The end stop of a robot's swivel is a steel lever that swings on top of the base and is knocked against a buffer. The lever needs an upright axle. Heights are from the base's machined top face.

- Base: cast iron, 41 mm thick here, bored Ø36 right through.
- Lever: 50.8 mm thick, bored Ø40, resting just above the face. It swings 21° to either side and must not lift off.
- In a crash the lever pushes the axle sideways with 60 kN, at 25 mm above the face.
- In normal work the lever is nudged once per full turn, with almost no load.
- Dust and oil mist.
- The axle stays in the base for the arm's life.
- 400 needed a year.

In a crash the pin is a short cantilever, and its weakest section is at the base's face: 60,000 N x 25 mm / 4,580 mm³ = 330 MPa. Tempered 42CrMo4 bar, with a yield of about 650 MPa, stays elastic.

The pin is turned in three steps. The lower 40 mm are ground 0.04 mm over the Ø36 bore and pressed in. The journal is Ø39.9, so the lever swings freely, and 51.5 mm long, which gives the 50.8 mm lever some end play. A Ø50 head, 5.5 mm thick, keeps the lever down without a nut or circlip.

The step from 36 to 39.9 mm sits on the base's face and sets the pressing depth. Seat and journal are ground in one holding, so the lever stands square.

CAD program (CadQuery, mm):

```python
"""Pivot pin. z = 0 is its lower end, 40 mm below the base's top face; the head is up."""

import cadquery as cq

LEAD = 0.5
PRESS = 0.04
RUN = 0.1
PIVOT_STEPS = [(36 + PRESS, 40), (40 - RUN, 91.5), (50, 97)]

(seat_d, seat_end), (lever_d, lever_end), (head_d, head_end) = PIVOT_STEPS

pin = (
    cq.Workplane("XZ")
    .polyline([
        (0, 0),
        (seat_d / 2 - LEAD, 0),
        (seat_d / 2, LEAD),
        (seat_d / 2, seat_end),
        (lever_d / 2 - LEAD, seat_end),
        (lever_d / 2, seat_end + LEAD),
        (lever_d / 2, lever_end),
        (head_d / 2 - LEAD, lever_end),
        (head_d / 2, lever_end + LEAD),
        (head_d / 2, head_end - LEAD),
        (head_d / 2 - LEAD, head_end),
        (0, head_end),
    ])
    .close()
    .revolve(360, (0, 0, 0), (0, 1, 0))
)

result = pin
```
